This is the earth terminal of a pole-mounted 24 kV circuit breaker: a cable lug with a 13 mm hole is bolted to it, and through it the steel box is earthed. It stands on the outside of a painted end plate, 4 mm thick and without a hole at this place, on the box's centre line and 120 mm above the feet. The lug is held by an M12 bolt 20 mm long, over a conical spring washer 29 mm across and 3 mm thick when flat; the contact face has to stay bare metal for the unit's life, at some sites in salt air, and the yearly need is 600.

Paint would insulate the lug, and bare mild steel would rust under it. So the boss is stainless, which can be welded to the end plate and left uncoated. The grade is 316L, for the sites in salt air: 304 has no molybdenum, and salt pits it, most of all in the crevice under the lug. 316L has at least 2% of it and resists this much better, and its low carbon keeps the steel beside the weld stainless too.

It is turned from 30 mm bar, since that face carries the whole 29 mm spring washer and the lug beneath it. At 20 mm long it holds the lug well off the painted wall. The bolt, less its 3 mm washer, enters 17 mm at most, so it clamps the lug before it can touch the end plate.

The M12 thread runs right through, which lets the tap run out and the piece be drilled, tapped and parted off in one set-up. Once it is welded on, the undrilled plate closes the thread's rear end, and no water gets into the box that way. The outer edges have 0.5 mm chamfers.

The part in CadQuery (millimetres):

```python
"""Earth boss, of stainless steel 316L."""

import cadquery as cq

EARTH_D = 30
EARTH_H = 20
EARTH_BOLT_D = 12

d = EARTH_D
bore = EARTH_BOLT_D
length = EARTH_H
edge = 0.5

sleeve = (
    cq.Workplane("XY")
    .circle(d / 2)
    .extrude(length)
    .edges("%CIRCLE")
    .chamfer(edge)
    .faces(">Z")
    .workplane()
    .hole(bore)
)

result = sleeve
```
